This flat frame closes the top of a drone's pod and carries the wing. Datum: pod centreline and the frame's front edge.

- The hull inside is 110 mm to each side at the front, 115 from 222 aft; the frame ends at 722.
- Four M6 wing bolts: ±100, at 436 and 606. Two 5 mm wing pegs: ±100, at 486.
- Bulkhead tabs, 9 wide, at ±97.5: one 4 thick at 2, others 6 thick at 92, 307, 416 and 624.
- Battery packs, 153 wide as a pair and 195 long, pass through between 97 and 352. Electronics are reached between 392 and 708.
- Lid pegs at ±60 hook under crossbars whose front edges lie at 42 and 352.
- A 50 mm square receiver sits at 70, with its lead passing down at 45 to the right.

In a 3 g pull-up the pod, 18.1 kg with its payload, hangs on the wing with 532 N. Its balance point lies at about 376, ahead of all four bolts, so each front bolt pulls about 360 N, while the rear of the frame is pressed against the wing. Sixty a year.

Everything here lies in one plane, so I cut it from sheet. Birch plywood 9 mm thick bonds well to hull and bulkheads, and a laser cuts outline, slots and holes in one go.

The openings are 174 mm wide, which passes the pair of packs with 10 mm at each side. They leave side rails 28 mm wide where the wing bolts sit. The rear bolts are 18 mm and the front ones 20 mm from a bulkhead. Taken as a bare cantilever, a rail bends most at the bulkhead, where the 9.3 mm tab slot would leave 113 mm³ of a 6 mm sheet. At the front bolts 360 N × 20 mm would give 64 MPa there, and birch plywood breaks at about 50 MPa along its face grain.

So the frame is 9 mm thick, with the face grain along the rails: that leaves 253 mm³ and 28 MPa. It costs about 0.12 kg, under 1% of the pod. The wing sets the height of the top, so the underside lies 3 mm lower than a 6 mm sheet's. I ask the designers of the pieces that meet or nearly meet it to move these down 3 mm: the bulkheads' shoulders, while the tops of their tabs stay; the tops of the guide tubes under the wing bolts; the lid's pegs and stop, with the feet that carry them; and the lid's thumb screw with its block and its hole in the hull. The wing bolts, 30 mm long, also sit 3 mm lower, and still reach 8 mm into their 10 mm barrel nuts.

Three crossbars tie the rails. The front one is 55 mm wide to seat the receiver, with a 12 mm hole for its lead; the next is 40 and the last 14.

Peg holes are only 0.1 mm over size, since the pegs place the wing, while the bolts have 0.6 mm of play. The tab slots have 0.3 mm for glue.

The part in CadQuery (millimetres):

```python
"""Deck. x runs to the left and y aft; y = 0 lies 502 mm behind the front edge, and z = 0 is the underside.

The pod's and the wing's heights below are counted from the ground."""

from math import hypot, radians, sqrt, tan
import cadquery as cq

BOND = 0.18  # epoxy line between deck and hull
PLY = 4
PLY_THICK = 6
DECK_T = 9  # face grain along y; at 6 mm the rails would break beside the front wing bolts
CLEAR = {2: 2.4, 2.2: 2.6, 2.5: 2.9, 3: 3.4, 4: 4.5, 5: 5.5, 6: 6.6}  # clearance holes
BELLY, POD_TOP, POD_HALF, SHOULDER, CHINE = 356, 581, 117, 41, 38
POD_ROWS = [(-772, 19, 401, 484, 9, 11), (-755, 39, 385, 506, 20, 20), (-737, 55, 374, 522, 27, 27), (-698, 78, 362, 543, 34, 33),
            (-650, 95, BELLY, 559, 37, 37), (-600, 105, BELLY, 568, 38, CHINE), (-540, 110, BELLY, 575, 38, CHINE),
            (-470, 113, BELLY, 579, 39, CHINE), (-370, 116, BELLY, POD_TOP, SHOULDER, CHINE), (-280, POD_HALF, BELLY, POD_TOP, SHOULDER, CHINE)]
POD_WALL = 1.5
POD_DRAFT = 1.5  # the upright sides lean
NOSE_FRAME_Y = -500
WING_FRAME_Y = (-86, 122)
DECK_OPEN = 87
FRAME_END = 220
DECK_BARS = ((-460, -405), (-150, -110), (206, FRAME_END))  # cross members of the deck
TAB_X, TAB_W = 97.5, 9  # the bulkheads' tabs stand in slots of the deck
PEG_D = 5
PACK_Y = -195
WING_Z = 537
BOLT_X = 100
BOLT_Y = (-66, 104)
WING_PEG_Y = -16
LEG_Y = (-410, 192)
GNSS_Y = -432
GNSS_HOLE_X, GNSS_HOLE = -45, 12


def both_sides(half):
    """A symmetric outline from its +x half."""
    return [*half, *((-x, y) for x, y in reversed(half))]


def pod_row(y):
    """The pod's sizes at y, on curves that pass through the rows and never overshoot them."""
    rows = POD_ROWS
    if y >= rows[-1][0]:
        return rows[-1][1:]
    rates = [[(v - u) / (b[0] - a[0]) for u, v in zip(a, b)] for a, b in zip(rows, rows[1:])]
    slopes = [[1.2 * r for r in rates[0]], *([2 * p * q / (p + q) if p * q > 0 else 0 for p, q in zip(a, b)] for a, b in zip(rates, rates[1:])), [0] * 6]
    k = max([0, *(i for i, row in enumerate(rows) if row[0] <= y)])
    h = rows[k + 1][0] - rows[k][0]
    t = (y - rows[k][0]) / h
    return [(1 + 2 * t) * (1 - t) ** 2 * a + t * (1 - t) ** 2 * h * p + t * t * (3 - 2 * t) * b + t * t * (t - 1) * h * q
            for a, b, p, q in zip(rows[k], rows[k + 1], slopes[k], slopes[k + 1])][1:]


def pod_half(y, inset, hatch, limit):
    """Corners of the +x half of the hull's or hatch's section, inset from the skin, with the side carried on to the height limit."""
    lean = tan(radians(POD_DRAFT))
    way = 1 if hatch else -1

    def facets(s):  # flat, chamfer and side, each as its distance along an outward normal
        half, belly, top, upper, lower = pod_row(s)
        shoulder = top - upper
        chine = half - (shoulder - belly - lower) * lean
        return (top, half + shoulder, half + lean * shoulder) if hatch else (-belly, chine - belly - lower, half - lean * shoulder)

    flat, bevel, side = (d - inset * hypot(norm, b - a) for d, a, b, norm in zip(facets(y), facets(y - 0.5), facets(y + 0.5), (1, sqrt(2), 1)))
    corner = (bevel - side) / (1 - lean)
    return [(bevel - flat, way * flat), (bevel - corner, way * corner), (side - lean * way * limit, limit)]


def lower_corners(y, top):
    """The hull's inside at y, less the bond line, up to the height top."""
    return pod_half(y, POD_WALL + BOND, False, top)


WING_BOLT_POINTS = [(way * BOLT_X, y) for way in (1, -1) for y in BOLT_Y]
WING_PEG_POINTS = [(way * BOLT_X, WING_PEG_Y) for way in (1, -1)]
BULKHEAD_ROWS = [(NOSE_FRAME_Y, PLY), *((y, PLY_THICK) for y in (LEG_Y[0], *WING_FRAME_Y, PACK_Y))]
DECK_Z = WING_Z - DECK_T

front = NOSE_FRAME_Y - PLY / 2
edge = [(lower_corners(y, DECK_Z)[2][0], y) for y in (front, -470, -440, -405, -370, -325, POD_ROWS[-1][0], FRAME_END)]
deck = cq.Workplane("XY").polyline(both_sides(edge)).close().extrude(DECK_T)
for start, end in zip((front - 20, *(bar[1] for bar in DECK_BARS)), (bar[0] for bar in DECK_BARS)):
    window = (
        cq.Workplane("XY", origin=(0, (start + end) / 2, 0))
        .box(2 * DECK_OPEN, end - start, DECK_T, centered=(True, True, False))
        .edges("|Z")
        .fillet(3)
    )
    deck = deck.cut(window)
deck = (
    deck.pushPoints(WING_BOLT_POINTS)
    .circle(CLEAR[6] / 2)
    .cutBlind(DECK_T)
    .pushPoints(WING_PEG_POINTS)
    .circle(PEG_D / 2 + 0.05)
    .cutBlind(DECK_T)
    .pushPoints([(GNSS_HOLE_X, GNSS_Y)])
    .circle(GNSS_HOLE / 2)
    .cutBlind(DECK_T)
)
for y, thickness in BULKHEAD_ROWS:
    deck = deck.pushPoints([(TAB_X, y), (-TAB_X, y)]).rect(TAB_W + 0.3, thickness + 0.3).cutBlind(DECK_T)

result = deck
```
